Design the top half of the free-flooding skin of an underwater inspection vehicle, 200 a year, painted and used in sea water. From the hull's centre (x to port, y aft, z up) it meets the lower half at z 11, the nose hatch near y −239 and the stern hatch at y 243, and it clears a 110 mm housing along the y axis. Eight M4 strut screws, in 8 mm metal sleeves, cross it at x ±86, y −38 ±14.5 and 155 ±14.5, from frame tabs at z 55 to strut feet at z 68. Four 110 mm thruster ducts cut into its shoulders at 45°, with inlets at x ±121: y −112, z 26 and y 147, z −26. The bow pair wear shoulder covers, 56.25 mm in outer radius, which come out with them. An M16 range sensor looks up at y 2, z 83; two 16 mm posts rise at x ±44, y 229; two cable plugs, 11 mm thick, pass at x ±13, y −134. Two M3 screws at x ±25, y −197 hold the nose hatch, and four 2.9 mm tapping screws at x ±143, y −174 and x ±120, y 216 hold the lower half. On the deck, two M3 inserts at x ±27, y −64 take a block whose key, 10.4 mm at its nose, passes at x 0, y −100; a label, 32 by 100, lies at y 149. The seam halves the holes for two M16 side sensors at y 46, for four 12 mm cable grommets at x ±142, y −196 and x ±144, y 78, and for a driver to reach the stern hatch's screws at y 232.

Water stands on both sides, so the skin carries handling loads and no depth pressure. A PC-ABS moulding with a 2.5 mm wall gives a tough shell that takes paint. The seam lies at the hull's widest line, so the shell draws straight off its core.

The strut screws must not squeeze plastic. Each passes a boss, 12 mm across at its foot, that grips the metal sleeve over its lowest 6 mm; above that the hole widens with draft. Sleeves and frame tabs take the clamping.

The duct openings leave at least 1.5 mm round each bare duct, so a thruster can slide out. At the bow the shoulder covers would leave only 0.25 mm of that, no more than the M4 strut screws' play in their 4.5 mm bores, and a thruster might jam there. So the two bow openings are 57 mm in radius, against 56.5 mm at the stern, which leaves 0.75 mm. The cable slots are 12.4 by 24 to pass the plugs, and the post holes have at least 0.8 mm of play, so the posts load only the frame. Two ribs stiffen the flat deck; at about 1.5 mm, 60% of the wall, they leave little sink. The sprue sits on the range sensor's boss.

The model, in CadQuery:

```python
"""Upper cover."""

import math
import cadquery as cq

sin, cos, tan = (lambda a, f=f: f(math.radians(a)) for f in (math.sin, math.cos, math.tan))
SIDES = (1, -1)  # port, starboard; or upper, lower
DRAFT = 0.6
WALL = 2.5
CHINE = 11  # height of the seam between the covers
STERN_SEAM = 243
DECK = [(-252, 38, 104, 35, 108, 23, 111, 0.1), (-226, 52, 102, 47, 115, 28, 124, 0.1), (-200, 64, 96, 58, 124, 37, 140, 0.1),
        (-175, 70, 90, 67, 138, 47, 161, 0.1), (-150, 73, 85, 71, 163, 55, 186, 0.1), (-112, 74, 88, 70, 154, 54, 178, 0.2),
        (-75, 74, 94, 67, 138, 46, 156, 0.3), (-35, 74, 98, 66, 133, 42, 144, 0.3), (40, 74, 98, 66, 132, 42, 143, 0.3),
        (100, 72, 98, 65, 133, 42, 146, 0.3), (155, 70, 98, 64, 136, 42, 150, 0.3), (205, 67, 90, 61, 124, 40, 138, 0.3),
        (243, 62, 78, 57, 108, 37, 120, 0.3), (300, 48, 54, 44, 76, 30, 86, 0.3)]
BELLY = [(-252, -25, 92, -22, 103, -4, 111, 0.1), (-226, -42, 96, -35, 113, -8, 124, 0.1), (-200, -57, 96, -49, 122, -15, 140, 0.2),
         (-175, -67, 96, -61, 128, -19, 161, 0.3), (-150, -73, 98, -66, 136, -20, 186, 0.3), (-112, -74, 98, -66, 136, -26, 178, 0.3),
         (-75, -74, 98, -66, 133, -33, 156, 0.3), (-35, -74, 98, -66, 133, -38, 144, 0.3), (40, -74, 100, -66, 134, -40, 143, 0.3),
         (100, -74, 104, -66, 139, -48, 146, 0.3), (155, -74, 104, -66, 142, -48, 150, 0.3), (205, -73, 102, -65, 130, -44, 138, 0.3),
         (243, -71, 104, -65, 115, -40, 120, 0.3), (300, -42, 58, -39, 80, -18, 86, 0.3)]
BOW_EDGE = [(0, -239), (60, -234), (100, -226), (140, -217)]  # the covers' front edge in plan
SCOOP = [(99, 80, 77, 51), (126, -18, 42, 42)]  # ellipses: x, z, half length, half width
DUCT_GAP = 1.5
SHOULDER_R, SHOULDER_GAP = 56.25, 0.75  # the shoulder covers on the bow's ducts, and the room round them
PAD_Z, TAB_Z = 68, 55  # seats of the strut feet; the frame's tabs under them
FOOT_X = 86
FOOT_PITCH = 29
LIMITER_D, LIMITER_BOSS, LIMITER_GRIP = 8, 12, 6  # metal sleeves in the covers' bosses carry the feet on the frame's tabs
BOW_SCREW_X = 25
BOW_SCREW_Y, BOW_SEAT, BOW_TONGUE = -197, 61, 35  # y, z under the head, z of the nose panel's tongue
SEAM_SCREWS = [(143, -174), (120, 216)]
DECK_HOLE = (13, -134)
SLEEVE_Z = 72.5
CABLE_SLOT = (12.4, 24)
GROMMET_D, SEAM_HOLES = 12, [(142, -196, -38), (144, 78, 0)]  # x, y, heading
LABEL_Y, LABEL_Z, LABEL_SLOPE, LABEL = 149, 71.2, 2.6, (32, 100)
FAIRING = [(6, 81.5, 13), (50, 77.5, 14), (92, 73.2, 16)]  # from the deck's sensor to the label: y, z, half width of its top
DECK_Z, DECK_SCREW, KEY_Y = 75, (27, -64), -100
STRUT_Y = (-38, 155)
TILT_X, TILT_Z, TILT, TILT_Y = 121, 26, 45, {1: -112, -1: 147}
DUCT_D = 110
BAR_Y = 229
STERN_SCREW_Y = 232
SONAR_THREAD = 16
SONAR_HOLE = 16.5
SIDE_SONAR, TOP_SONAR = (151, 46, CHINE), (0, 2, 83)
ANCHOR_X = 44
ANCHOR_Z = 65
POST_D = 16
KEY_NOSE = 10.4


def drafted(d, z0, z1, angle=DRAFT):
    """A round boss or pin that is d across at z0 and narrows toward z1."""
    return cq.Solid.makeCone(d / 2, d / 2 - abs(z1 - z0) * tan(angle), abs(z1 - z0), cq.Vector(0, 0, z0), cq.Vector(0, 0, z1 - z0))


def rod(d, z0, z1):
    return cq.Solid.makeCylinder(d / 2, abs(z1 - z0), cq.Vector(0, 0, min(z0, z1)))


def pad(width, length, corner, z0, z1, angle=DRAFT):
    """A block of that size at z0, which narrows toward z1; its corners are sharp (0), rounded, or fully round (None)."""
    outlines = []
    for z, less in ((z0, 0), (z1, abs(z1 - z0) * tan(angle))):
        w, l = width - 2 * less, length - 2 * less
        if corner is None:
            outline = cq.Sketch().slot(l - w, w, 90)
        else:
            outline = cq.Sketch().rect(w, l)
            if corner:
                outline = outline.vertices().fillet(corner - less).reset()
        outlines.append(outline.moved(cq.Location(cq.Vector(0, 0, z))))
    return cq.Workplane().placeSketch(*outlines).loft(ruled=True).val()


def both(x, y):
    """A point to port and its twin to starboard."""
    return [(s * x, y) for s in SIDES]


def spread(tool, places):
    """Copies of a shape at those points or locations."""
    return cq.Workplane().pushPoints(places).eachpoint(lambda place: tool.moved(place))


def frame(origin, z_dir, x_dir=None):
    return cq.Location(cq.Plane(origin, x_dir, z_dir))


def thruster(inlet, tip, mount):
    return frame(inlet, tip, cq.Vector(*mount).cross(cq.Vector(*tip)))


TILTED = {u: [thruster((s * TILT_X, TILT_Y[u], u * TILT_Z), (-s * cos(TILT), 0, u * sin(TILT)), (-s * sin(TILT), 0, -u * cos(TILT))) for s in SIDES]
          for u in SIDES}
FOOT_SCREWS = [(s * FOOT_X, y + k * FOOT_PITCH / 2) for y in STRUT_Y for s in SIDES for k in SIDES]
SIDE_SONARS = [frame((s * SIDE_SONAR[0], *SIDE_SONAR[1:]), (s, 0, 0), (0, 1, 0)) for s in SIDES]
LABEL_AT = cq.Location(cq.Vector(0, LABEL_Y, LABEL_Z), cq.Vector(1, 0, 0), -LABEL_SLOPE)
SEAM_WAYS = [frame((s * x, y, CHINE), (s * cos(a), sin(a), 0), (0, 0, 1)) for x, y, a in SEAM_HOLES for s in SIDES]


def even(rows, count=38):
    """Rows at even steps, on curves that pass through the given ones without overshoot."""
    rates = [[(v - u) / (b[0] - a[0]) for u, v in zip(a, b)] for a, b in zip(rows, rows[1:])]
    slopes = [rates[0], *([2 * p * q / (p + q) if p * q > 0 else 0 for p, q in zip(a, b)] for a, b in zip(rates, rates[1:])), rates[-1]]
    out = []
    for i in range(count):
        y = rows[0][0] + i * (rows[-1][0] - rows[0][0]) / (count - 1)
        k = max(j for j in range(len(rows) - 1) if rows[j][0] <= y)
        h = rows[k + 1][0] - rows[k][0]
        t = (y - rows[k][0]) / h
        out.append([(1 + 2 * t) * (1 - t) ** 2 * a + t * (1 - t) ** 2 * h * p + t * t * (3 - 2 * t) * b + t * t * (t - 1) * h * q
                    for a, b, p, q in zip(rows[k], rows[k + 1], slopes[k], slopes[k + 1])])
    return out


def poles(y, crown, crease_x, crease_z, shoulder_x, shoulder_z, chine_x, soft):
    """The control points of one section, from chine to chine."""
    top, crease = cq.Vector(0, y, crown), cq.Vector(crease_x, y, crease_z)
    shoulder, chine = cq.Vector(shoulder_x, y, shoulder_z), cq.Vector(chine_x, y, CHINE)
    half = [cq.Vector(crease_x / 3, y, crown), crease + (top - crease) * (soft / 2), crease, crease + (shoulder - crease) * soft,
            shoulder, shoulder + (chine - shoulder) * 0.6, chine]
    return [*(cq.Vector(-p.x, p.y, p.z) for p in half[::-1]), top, *half]


def sections(level, inset):
    """The control points of deck or belly, moved in square to the surface."""
    net, out = [poles(*row) for row in even(DECK if level > 0 else BELLY)], []
    for i, row in enumerate(net):
        fore, aft, last = net[max(i - 1, 0)], net[min(i + 1, len(net) - 1)], len(row) - 1
        out.append([])
        for k, point in enumerate(row):
            normal = (row[min(k + 1, last)] - row[max(k - 1, 0)]).cross(aft[k] - fore[k]).normalized() * level
            way = cq.Vector(normal.x, 0, normal.z if 0 < k < last else 0)
            out[-1].append(point - way * (inset / way.dot(normal)))
    return out


def curve(p):
    """The cubic B-spline with those control points and even knots, drawn through its points at the knots."""
    points = [p[0], (p[1] * 3 + p[2] * 7 + p[3] * 2) * (1 / 12),
              *((a + b * 4 + c) * (1 / 6) for a, b, c in zip(p[2:-4], p[3:-3], p[4:-2])),
              (p[-4] * 2 + p[-3] * 7 + p[-2] * 3) * (1 / 12), p[-1]]
    return cq.Edge.makeSpline(points, tangents=[(p[1] - p[0]) * 3, (p[-1] - p[-2]) * 3],
                              parameters=[float(i) for i in range(len(points))], scale=False)


def skin(inset):
    """The hull above the chine."""
    wires = []
    for deck, belly in zip(sections(1, inset), sections(-1, inset)):
        first, last = (deck[0] + belly[0]) * 0.5, (deck[-1] + belly[-1]) * 0.5
        wires.append(cq.Wire.assembleEdges([curve([first, *deck[1:-1], last]), cq.Edge.makeLine(first, last)]))
    return cq.Solid.makeLoft(wires)


def scoop(side, grow):
    """The hollow through which a tilted thruster draws its water."""
    (x0, z0, a0, b0), (x1, z1, a1, b1) = SCOOP
    return (
        cq.Workplane(cq.Plane((side * x0, TILT_Y[1], z0), (side, 0, 0), (0, 0, 1)))
        .ellipse(a0 + 1.15 * grow, b0 + grow)
        .workplane(offset=z1 - z0)
        .center(x1 - x0, 0)
        .ellipse(a1 + 1.15 * grow, b1 + grow)
        .loft()
    )


def fairing(inset):
    wires = []
    for y, z, half in FAIRING:
        top, z = half - 0.35 * inset, z - inset
        foot = top + 10 / tan(40)
        wires.append(cq.Wire.makePolygon([cq.Vector(-foot, y, z - 10), cq.Vector(foot, y, z - 10), cq.Vector(top, y, z), cq.Vector(-top, y, z)], close=True))
    return cq.Solid.makeLoft(wires)


def cover_body(inset=0):
    """The cover's outer form, or with an inset the room inside it."""
    bosses = (
        cq.Workplane(origin=(0, 0, CHINE))
        .box(500, 400, 100, centered=(True, True, False))
        .intersect(spread(drafted(32 - inset, -inset, -19, -25), SIDE_SONARS))
    )
    body = (
        cq.Workplane(obj=skin(inset))
        .union(spread(pad(20 - inset, 46 - inset, None, PAD_Z - inset, PAD_Z - 15, -25), [p for y in STRUT_Y for p in both(FOOT_X, y)]))
        .union(bosses)
        .cut(scoop(1, inset).add(scoop(-1, inset)))
        .union(spread(drafted(32 - inset, -inset, -16, -30), [TOP_SONAR])
               .add(spread(drafted(37 - inset, -6 - inset, -11 - inset, -60), [TOP_SONAR])))
        .union(cq.Workplane(obj=fairing(inset)))
        .cut(spread(pad(10 + 2 * inset, 27 + 2 * inset, None, DECK_Z, BOW_SEAT - inset, 5), both(BOW_SCREW_X, BOW_SCREW_Y + 5)))
    )
    if not inset:
        body = (
            body.union(spread(pad(LABEL[0] + 12, LABEL[1] + 12, 8, -2.2, 0, 60), [LABEL_AT]))
            .union(spread(drafted(POST_D + 6, ANCHOR_Z - 0.5, ANCHOR_Z - 6, -20), both(ANCHOR_X, BAR_Y)))
            .union(spread(drafted(14, DECK_Z, DECK_Z - 2.5, -20), [*both(*DECK_SCREW), (0, KEY_Y)]))
        )
    return body


def tunnel(r):
    """The room round a duct, open toward its mount."""
    x, y = r * cos(4), r * sin(4)
    return (
        cq.Workplane(origin=(0, 0, DUCT_GAP))
        .moveTo(x, y)
        .threePointArc((0, r), (-x, y))
        .lineTo(-x - 90 * sin(4), y - 90 * cos(4))
        .lineTo(x + 90 * sin(4), y - 90 * cos(4))
        .close()
        .extrude(-130)
    )


def cover_openings():
    """What is open in a cover: both ends, the four ducts, and the notches in the seam."""
    edge = [(-x, y) for x, y in BOW_EDGE[:0:-1]] + BOW_EDGE
    (x0, y0), (x1, y1) = edge[0], edge[-1]
    bow = cq.Workplane().spline(edge).lineTo(x1, y1 - 60).lineTo(x0, y0 - 60).close().extrude(100, both=True)
    stern = cq.Workplane(origin=(0, STERN_SEAM + 50, 0)).box(400, 100, 200)
    bow_way = tunnel(SHOULDER_R + SHOULDER_GAP).rotate((0, 0, 0), (0, 0, 1), 180).val()
    stern_way = tunnel(DUCT_D / 2 + DUCT_GAP).val()
    return (
        cq.Workplane()
        .add(bow.val())
        .add(stern.val())
        .add(spread(bow_way, TILTED[1]))
        .add(spread(stern_way, TILTED[-1]))
        .add(spread(rod(GROMMET_D, -8, 8), SEAM_WAYS))
        .add(spread(rod(SONAR_HOLE, 1, -WALL - 1), SIDE_SONARS))
        .add(spread(rod(8.5, 110, 140), [frame((0, STERN_SCREW_Y, CHINE), (s, 0, 0)) for s in SIDES]))  # to reach the stern screws
    )


def cover_bosses():
    """Screw bosses and ribs."""
    top = 80
    seam = drafted(6.4, CHINE, top, -1).cut(drafted(2.4, CHINE, top))
    bosses = (
        cq.Workplane()
        .add(spread(drafted(LIMITER_BOSS, TAB_Z, top, -1), FOOT_SCREWS))
        .add(spread(drafted(6.6, BOW_TONGUE, BOW_SEAT, -DRAFT), both(BOW_SCREW_X, BOW_SCREW_Y)))
        .add(spread(seam, [p for x, y in SEAM_SCREWS for p in both(x, y)]))
        .add(spread(pad(1.4, 150, 0, 65, top, -DRAFT), both(36, 20)))
        .add(spread(drafted(8, DECK_Z - 8, top, -1), both(*DECK_SCREW)))
    )
    return cover_body(WALL / 2).intersect(bosses)


def cover_holes():
    """What the cavity's pins form."""
    top = 86
    limiter = rod(LIMITER_D, TAB_Z - 1, top).fuse(drafted(LIMITER_D, TAB_Z + LIMITER_GRIP, top, -DRAFT))
    return (
        cq.Workplane()
        .add(spread(limiter, FOOT_SCREWS))
        .add(spread(drafted(3.4, BOW_TONGUE - 1, top, -DRAFT), both(BOW_SCREW_X, BOW_SCREW_Y)))
        .add(spread(pad(*CABLE_SLOT, None, SLEEVE_Z - 5, top, -3), both(*DECK_HOLE)))
        .add(spread(drafted(POST_D + 0.8, ANCHOR_Z - 8, top, -3), both(ANCHOR_X, BAR_Y)))
        .add(spread(rod(4, DECK_Z - 9, top), both(*DECK_SCREW)))
        .add(spread(drafted(SONAR_THREAD + 0.6, 1, -WALL - 1, 3), [TOP_SONAR]))
        .add(spread(drafted(KEY_NOSE + 0.8, DECK_Z - 5, top, -3), [(0, KEY_Y)]))
    )


shell = (
    cover_body()
    .cut(cover_body(WALL))
    .union(cover_bosses())
    .cut(cover_openings())
    .cut(cover_holes())
)

result = shell
```
